A solenoid above a robot's roof plate lifts the bolt that locks its doors. Design the part that holds the solenoid.

Take heights from the plate's top and depths back from the bolt's line:
- The solenoid is 26 mm wide, 20 mm deep and 39 mm high, centred on the bolt's line, with its underside at height 31. Its rear face has two M3 threads on the centre line, at heights 40.5 and 60.5.
- The bolt moves below it and needs that space free.
- The plate has two M3 threads, 20 mm apart, at depth 26.
- The cover above leaves 75 mm of height; behind, there is ample room.
- The solenoid pulls with 5 N and weighs about 0.1 kg.
- One per robot, 2,000 a year, in a dry closed space.

The load is small, so what counts is holding the solenoid square above the bolt and out of the bolt's way. One angle does it, in 2 mm S235, laser-cut, bent once and zinc plated.

The upright stands against the solenoid's rear face, 10 mm behind the bolt's line, and is 70 mm high, level with the solenoid's top. Below the solenoid the front stays open for the bolt.

The foot turns backward, where there is room, and its two holes lie 26 mm behind the bolt, so a driver reaches the screws from above. At 32 mm wide, the bracket reaches 6 mm past the middle of each foot hole. All four holes are 3.4 mm, which gives the M3 screws a little play to line up solenoid and bolt.

The pull acts 11 mm from the sheet's middle: 5 x 11/21.3 = 2.6 MPa. Thinner sheet would carry it too, but 2 mm keeps the tall upright stiff.

CAD program (CadQuery, mm):

```python
"""Latch bracket, drawn where it stands on the robot: z counts from the floor, so the roof plate's top is at z = 866; the bolt's line is at y = -146, and +y points backward."""

import cadquery as cq

PLATE_T = 4
SHEET_T = 2
SHEET_BEND = 2
ROOF_Z = 862  # underside of the roof plate
ROOF_TOP = ROOF_Z + PLATE_T
BOLT_Y = -146
SOLENOID_Z, SOLENOID, SOLENOID_PITCH = 897, (26, 20, 39), 20
LATCH_FOOT = (20, -120)
CLEAR = {3: 3.4, 4: 4.5, 5: 5.5, 6: 6.6, 8: 9}

face = BOLT_Y + SOLENOID[1] / 2
top = SOLENOID_Z + SOLENOID[2]
rear = LATCH_FOOT[1] + 7

bracket = (
    cq.Workplane("YZ")
    .polyline([
        (face, top),
        (face, ROOF_TOP),
        (rear, ROOF_TOP),
        (rear, ROOF_TOP + SHEET_T),
        (face + SHEET_T, ROOF_TOP + SHEET_T),
        (face + SHEET_T, top),
    ])
    .close()
    .extrude(LATCH_FOOT[0] / 2 + 6, both=True)
)

# the bend, inside and outside
bracket = (
    bracket
    .edges(cq.selectors.NearestToPointSelector((0, face + SHEET_T, ROOF_TOP + SHEET_T)))
    .fillet(SHEET_BEND)
    .edges(cq.selectors.NearestToPointSelector((0, face, ROOF_TOP)))
    .fillet(SHEET_BEND + SHEET_T)
)

# the upper corners
bracket = bracket.edges("|Y").edges(">Z").fillet(4)

latch_feet = (
    cq.Workplane("XY", origin=(0, LATCH_FOOT[1], ROOF_TOP))
    .rarray(LATCH_FOOT[0], 1, 2, 1)
    .circle(CLEAR[3] / 2)
    .extrude(SHEET_T)
)
solenoid_screws = (
    cq.Workplane("XZ", origin=(0, face, SOLENOID_Z + SOLENOID[2] / 2))
    .rarray(1, SOLENOID_PITCH, 1, 2)
    .circle(CLEAR[3] / 2)
    .extrude(-SHEET_T)
)

result = bracket.cut(latch_feet).cut(solenoid_screws)
```
